- Job: closed upper face of a table-top therapy unit. Light-emitting digits show through it and fingers work touch keys on it.
- Datum: the tub's rim, z = 0, centred. The tub is 105 mm square outside with 30 mm corners.
- Inner frame: 99.9 mm square at the rim, 27.5 mm corners, flat top at z = 2.6, edge radius 1.6.
- On the frame lie a 6 mm wide ring of double-sided tape and a 52 × 45 mm light-spreading film, both 0.2 mm thick.
- Five sprung key electrodes press up to z = 2.8, one at (0, −15.5) and four at y = −33, x = ±9.2 and ±27.6.
- The frame is seated by screws; this part must not touch the tub.
- Load: a hand leaning with 200 N at the middle.
- Indoors, wiped often. Unlit digits should not show.
- 20,000 a year.

The part has to pass light, hide what is unlit and take a lean, so I choose tinted polycarbonate, injection moulded in a polished cavity and gated at the rim.

The face is a plain 2.2 mm sheet without holes. Touch keys sense through it, and nothing collects dirt. Its underside lies at z = 2.8, flat on tape and film, so a 200 N lean at the middle passes through the film into the frame instead of bending this sheet alone.

A skirt 1.9 mm thick at the rim hides the frame's edge with about 0.4 mm of clearance. It ends 0.3 mm above the tub. Without that gap the screws could seat the skirt on the tub and pull on the tape. Outside it is 104.4 mm square, 0.3 mm inside the tub on each side. The walls have 1° of draft and the upper edge a 3.5 mm radius.

The model, in build123d:

```python
"""Top. Here z is measured from the table, so the tub's rim, the brief's z = 0, lies at RIM_Z = 51."""

from build123d import *

UNIT_W, UNIT_R, WALL, DRAFT = 105, 30, 2.2, 1
RIM_Z = 51
TOP_Z = 56
TOP_RIM_Z = RIM_Z + 0.3          # a shadow gap: the screws seat the frame's posts, and don't pull on the tape
TOP_EDGE = 3.5


def rounded_square(inset, z):
    with BuildSketch(Plane.XY.offset(z)) as sketch:
        RectangleRounded(UNIT_W - 2 * inset, UNIT_W - 2 * inset, UNIT_R - inset)
    return sketch.sketch


def cup(inset, z_rim, z_closed, edge):
    """A drafted rounded square from its rim to its closed end, which has a rounded edge."""
    with BuildPart() as part:
        extrude(rounded_square(inset, z_rim), amount=z_closed - z_rim, taper=DRAFT)
        fillet(part.edges().group_by(Axis.Z)[-1], edge)
    return part.part


with BuildPart() as part:
    add(cup(0.3, TOP_RIM_Z, TOP_Z, TOP_EDGE))
    add(cup(WALL, TOP_RIM_Z, TOP_Z - WALL, TOP_EDGE - WALL), mode=Mode.SUBTRACT)

result = part.part
```
